Two of these go in every gauge, so 6,000 a year. Each one spaces a bearing bridge behind the main plate and supports the dial in front of it.

Heights from the plate's rear face, forward positive:

- The plate is brass, 1.5 thick, with a reamed 3 mm hole for the pillar.
- The bridge's front face must stand at -3.4. The bridge is 1 thick, has a 3 mm hole, and must locate closely yet lift off.
- The dial's rear face rests at 3.5. The dial is 0.6 thick.
- An M2 x 4 pan-head screw enters from each end, one to hold the bridge and one the dial.

The load is the pull of the screws: tightened to 0.1 N·m, each gives about 0.1 / (0.2 x 0.002) = 250 N. The case wall passes 3.2 mm from the pillar's axis, so keep the body under 6 mm across.

Both ends need an M2 thread on the same axis, so the pillar is turned from free-cutting brass in one holding and tapped right through. The two 4 mm screws end 0.5 mm apart inside it.

The body is 4.5 mm across and 3.4 mm long, which sets the bridge's height directly. Its front shoulder seats on the plate.

In front, a 3.04 mm spigot is pressed through the plate's 3 mm hole and runs on to 3.5 mm, so the same diameter also carries the dial. The wall round the thread is 0.5 mm there. The screw's 250 N puts about 61 MPa on its 4.1 mm², which the brass bears easily.

The press fit is harder on that wall. It is much weaker than the plate round it, so most of the 0.04 mm interference goes inward and closes the thread by about as much. An M2 thread may have only 0.02 mm of play, so with the first tapping alone the dial's screw could bind. Once the pillar is in the plate, and before the gear train goes in, an M2 tap is therefore run through again from the front. It cuts the closed thread back to size, and the chips are washed out while the plate is still bare of gears.

At the rear, the spigot is 2.97 mm, 0.03 mm under the bridge's hole, so the bridge locates but comes off by hand. It is 0.9 mm long, just less than the bridge's thickness, and the screw head therefore clamps the bridge against the shoulder.

The part in FreeCAD (millimetres):

```python
"""Short pillar. Tapped right through: it carries the train bridge behind and the dial in front."""

import FreeCAD as App
import Part
from FreeCAD import Vector

PRESS = 0.04  # closes the thread inside: an M2 tap is run through again once the pillar is in the plate
PLAY = 0.03
SCREW_D = 2
RIM_TOP = 3.5
TRAIN_GAP = 3.4
PILLAR_D, SPIGOT_D, SPIGOT_L = 4.5, 3, 0.9
SHORT_PILLAR = [-TRAIN_GAP - SPIGOT_L, (SPIGOT_D - PLAY, -TRAIN_GAP), (PILLAR_D, 0), (SPIGOT_D + PRESS, RIM_TOP)]


def step_outline(steps, bore=0):
    """Half section (radius, height) of a stepped shaft, from its rear end to its front; both ends are chamfered."""
    heights = [steps[0], *[top for _, top in steps[1:]]]
    points = [(d / 2, z) for (d, top), start in zip(steps[1:], heights) for z in (start, top)]
    (r0, z0), (r1, z1) = points[0], points[-1]
    c0, c1 = [0.1 if r - bore / 2 < 0.8 else 0.25 for r in (r0, r1)]
    return [(bore / 2, z0), (r0 - c0, z0), (r0, z0 + c0), *points[1:-1], (r1, z1 - c1), (r1 - c1, z1), (bore / 2, z1)]


outline = [Vector(r, 0, z) for r, z in step_outline(SHORT_PILLAR, SCREW_D)]

section = Part.Face(Part.makePolygon([*outline, outline[0]]))
result = section.revolve(Vector(0, 0, 0), Vector(0, 0, 1), 360)
Part.show(result)
```
